Each arm of a washing drone ends in a white position lamp, and this piece is the cover that it shines through. It sits in a window of a cast wall, 2 mm thick, and is put in from behind before the housing closes. Datum: the window's joint edge, depths downward. The window is 41.9 mm wide at the joint, 40.6 at its lower edge and 11.1 mm deep, open at the joint, where the upper housing closes it. Behind the wall there is room down to 13 mm and 50 mm across. A lamp board, 42 × 11 × 1.6 mm with six LEDs, is bonded to the cover's back, and the cover is bonded to the wall's inner face. The LEDs need about 3 mm of depth. It must stand jets of water, detergent, sun and knocks in the van. Quantity: 1,800 a year.

Knocks and the lamp's light call for polycarbonate, and 1,800 a year for a simple two-part mould. The grade must be UV-stabilised, for plain polycarbonate yellows in the sun. Alkaline detergent can crack it, so the first covers, bonded in place, are still to be tried with the detergent in use.

The lens is a cap on a flange. The flange, 44 × 11.6 × 1.5 mm, is wider than the window, so it bears on the wall's inner face, gives the sealant a ledge and can't be pushed out. It starts at the joint edge and ends within the 13 mm of room. Along the joint it has no wall in front of it, so the 0.8 mm gap over the cap must be filled with sealant before the upper housing closes.

The cap is 40 × 10 mm and leaves at least 0.3 mm at each side. The whole piece is 5 mm deep, so its face stands 1.5 mm proud of the wall and sheds water. Its walls are about 1.5 mm thick, which helps the moulding to cool evenly.

The hollow behind is 37 × 7 mm and 3.5 deep, enough for the LEDs. The board closes it on the flange. All sides have 2° of draft toward the front.

The model, in CadQuery:

```python
"""Lamp lens. The origin is the middle of its back face, 5.8 mm below the window's joint edge; y points up and z out through the window."""

import cadquery as cq

LENS_W = 40
LENS_H = 10
LENS_DEPTH = 5
LENS_WALL = 1.5
LENS_FLANGE, LENS_DRAFT = (44, 11.6), 2


def rounded_rect(width, height, radius):
    return cq.Sketch().rect(width, height).vertices().fillet(radius)


def lens_skin():
    """The lens from its back face at z = 0: a flange and a cap."""
    flange = (
        cq.Workplane("XY")
        .placeSketch(rounded_rect(*LENS_FLANGE, 2))
        .extrude(LENS_WALL, taper=LENS_DRAFT)
    )
    cap = (
        cq.Workplane("XY", origin=(0, 0, LENS_WALL))
        .placeSketch(rounded_rect(LENS_W, LENS_H, 2.5))
        .extrude(LENS_DEPTH - LENS_WALL, taper=LENS_DRAFT)
    )
    return flange.union(cap)


cavity = (
    cq.Workplane("XY")
    .placeSketch(rounded_rect(LENS_W - 2 * LENS_WALL, LENS_H - 2 * LENS_WALL, 1))
    .extrude(LENS_DEPTH - LENS_WALL, taper=LENS_DRAFT)
)

result = lens_skin().cut(cavity)
```
